- Three equal pins per robot, 150 a year, each the hinge of a castor arm.
- Each pin passes through two fixed lugs, 12 thick, with reamed 12 mm eyes. Measured from the middle of the hinge, the lugs' outer faces lie at ±53.2 mm.
- Between them swings an arm 80 wide. It has a dry bush of 12 mm bore in each end, reaching 11 mm into the arm, with a 1 mm flange outside.
- Load: up to 2.9 kN across the pin, shared by both bushes. Swing: ±4.5°, slow.
- Neither end may stand more than 8 mm outside the lugs, because a cover is near.
- It must come out again for service, with access from one end and from above.

The pin must slide in from one side and stay put, so it gets a head at one end and a clip at the other. I turn it from C45 bar and black it.

The shank is 11.96 mm, an easy slide through reamed eyes and bushes. The head is 18 mm across and 3 mm thick. A groove for a 9 mm E-clip starts 106.5 mm from the head, 0.1 mm past the outer lug face, so the clip never clamps the lugs together. It is 1.15 mm wide, and 3.75 mm of shank remains beyond it. With a 1 mm chamfer to find the bushes, the tip ends 5 mm outside the lug.

Each bush passes on 1,450 N, 12.7 mm from the middle of its lug. That is 18 N·m, or 110 MPa in the shank, well below what C45 takes. The groove lies outside the loaded length.

The part in FreeCAD (millimetres):

```python
"""Pivot pin, along z. z = 0 is the underside of the head, on one lug's outer face; the middle of the hinge is at z = 53.2."""

import FreeCAD as App
import Part
from FreeCAD import Vector

ARM_W = 80
PIN_D = 12
LUG_T = 12
LUG_GAP = 1.2
LUG_OFFSET = ARM_W / 2 + LUG_GAP + LUG_T / 2
PIN_GRIP = 2 * LUG_OFFSET + LUG_T


def turned(profile):
    """The solid of a closed (radius, z) outline about z."""
    points = [Vector(r, 0, z) for r, z in profile]
    face = Part.Face(Part.makePolygon(points + points[:1]))
    return face.revolve(Vector(0, 0, 0), Vector(0, 0, 1), 360)


def ring(outer, inner, length):
    return Part.makeCylinder(outer / 2, length).cut(Part.makeCylinder(inner / 2, length))


PIN_R, PIN_HEAD, PIN_TIP, CLIP_D = (PIN_D - 0.04) / 2, (18, 3), 5, 9  # DIN 6799 size 9


def clip_groove(grip):
    return grip + 0.1, grip + 1.25


def pin_outline(grip):
    return [(PIN_HEAD[0] / 2, -PIN_HEAD[1]), (PIN_HEAD[0] / 2, 0), (PIN_R, 0), (PIN_R, grip + PIN_TIP - 1), (PIN_R - 1, grip + PIN_TIP)]


grip = PIN_GRIP

low, high = clip_groove(grip)
pin = turned([(0, -PIN_HEAD[1]), *pin_outline(grip), (0, grip + PIN_TIP)])
pin = pin.cut(ring(PIN_HEAD[0], CLIP_D, high - low).translated(Vector(0, 0, low)))

result = pin
Part.show(result)
```
